- Keeps a spur pinion on a keyed, upright shaft end. There are two in each drive unit, so 600 a year.
- Datum: the pinion's upper face, z upward.
- Pinion: 20 mm bore with a 0.5 mm chamfer; tooth roots on a 58.5 mm circle.
- Shaft: ends at z = −2.5, with an M6 thread in its centre.
- A fixed deck passes over at z = 7. At least 3 mm must stay free under it, screw included.
- Spur teeth give no steady thrust; the cap resists weight, shocks and vibration.
- Indoor air, some dust, no paint wanted near the teeth.

Only 4 mm of height may be used, so the screw's head has to sink into the cap. I choose a countersunk M6 in a disc 40 mm across and 3 mm thick, which stays inside the tooth roots and leaves 4 mm under the deck.

The countersink, 13.4 mm wide down to a 6.6 mm hole, is 3.4 mm deep, more than the disc. A pilot below gives the missing metal. It is 19.9 mm across, so it also centres the cap in the bore. At 2 mm deep it stops 0.5 mm short of the shaft, and the screw's force goes into the pinion's face.

The shape is fully round: C45 bar, turned and parted. Phosphating gives modest rust protection without a thick coat.

CAD program (FreeCAD, mm):

```python
"""Pinion cap."""

import FreeCAD as App
import Part
from FreeCAD import Vector

CLEARANCE = {3: 3.4, 4: 4.5, 5: 5.5, 6: 6.6, 8: 9.0}
SUNK_HEAD = {4: (8.96, 2.5), 5: (11.2, 3), 6: (13.44, 4)}  # ISO 10642: head, key
PINION_BORE = 20
CAP_D, CAP_T, CAP_PILOT = 40, 3, 2
CAP = [(CLEARANCE[6], -CAP_PILOT), (PINION_BORE - 0.1, -CAP_PILOT, 0.3), (PINION_BORE - 0.1, 0), (CAP_D, 0), (CAP_D, CAP_T, 0.3),
       (SUNK_HEAD[6][0], CAP_T), (CLEARANCE[6], CAP_T - (SUNK_HEAD[6][0] - CLEARANCE[6]) / 2)]


def half_section(section):
    corners = [Vector(d / 2, 0, z) for d, z, *_ in section]
    points = []
    for i, (d, z, *edge) in enumerate(section):
        corner = corners[i]
        if edge:
            for neighbour in (corners[i - 1], corners[(i + 1) % len(corners)]):
                direction = (neighbour - corner).normalize()
                points.append(corner + direction * edge[0])
        else:
            points.append(corner)
    return Part.Face(Part.makePolygon(points + points[:1]))


cap = half_section(CAP).revolve(Vector(0, 0, 0), Vector(0, 0, 1), 360)

result = cap
Part.show(result)
```
